Seven rocking levers of a warp tying machine need the same bearing bush, so at 300 machines a year we need 2,100.

Each lever is 3 mm thick with a 9 mm hole, and swings with its bush on a fixed steel pin of 5.94 mm. Six of them sit in pairs, two on each pin, between side plates 29 mm apart. The seventh runs alone in a housing slot 14.5 mm wide. Nothing else holds the levers sideways.

The worst lever swings 25 degrees and back, 600 times a minute. A spring pulls it with 68 N, and its cam roller pushes with 44 N roughly at right angles, so the pin carries about 80 N. The roller's middle is 4.5 mm to one side of the lever's and the spring's is 7.5 mm to the other, and both try to tilt it.

Oil comes once a day by hand, and there is lint about.

One length has to suit both places. At 14.4 mm, two bushes fill 28.8 of the 29 mm between the plates, and one fills the 14.5 mm slot with 0.1 mm to spare. The bushes themselves therefore keep the levers in their lanes, without collars or washers.

The length also steadies the levers. A 3 mm lever running on its own hole would tip under a roller that pushes 4.5 mm to one side and a spring that pulls 7.5 mm to the other.

I turn them from phosphor bronze, which runs well on a steel pin with little oil. The mean pressure is low: 80 N / (6 x 14.4 mm) = 0.9 MPa.

The outside is 9.03 mm, for a 0.03 mm press fit in the lever. Pressing can close the 6 mm bore by up to 0.02 mm, so 0.04 to 0.06 mm of running play remains on the pin. Chamfers of 0.3 mm lead the bush in.

The part in CadQuery (millimetres):

```python
"""Long bush."""

import cadquery as cq

BUSH_PRESS = 0.03
PIN_D = 6
BUSH_D = 9
LONG_BUSH = 14.4


def bush(bore, outside, length):
    lead = min(0.3, length / 5)
    return (
        cq.Workplane("XY")
        .circle(outside / 2)
        .extrude(length)
        .faces("<Z or >Z")
        .edges()
        .chamfer(lead)
        .cut(cq.Workplane("XY").circle(bore / 2).extrude(length))
    )


def make_long_bush():
    return bush(PIN_D, BUSH_D + BUSH_PRESS, LONG_BUSH)


result = make_long_bush()
```
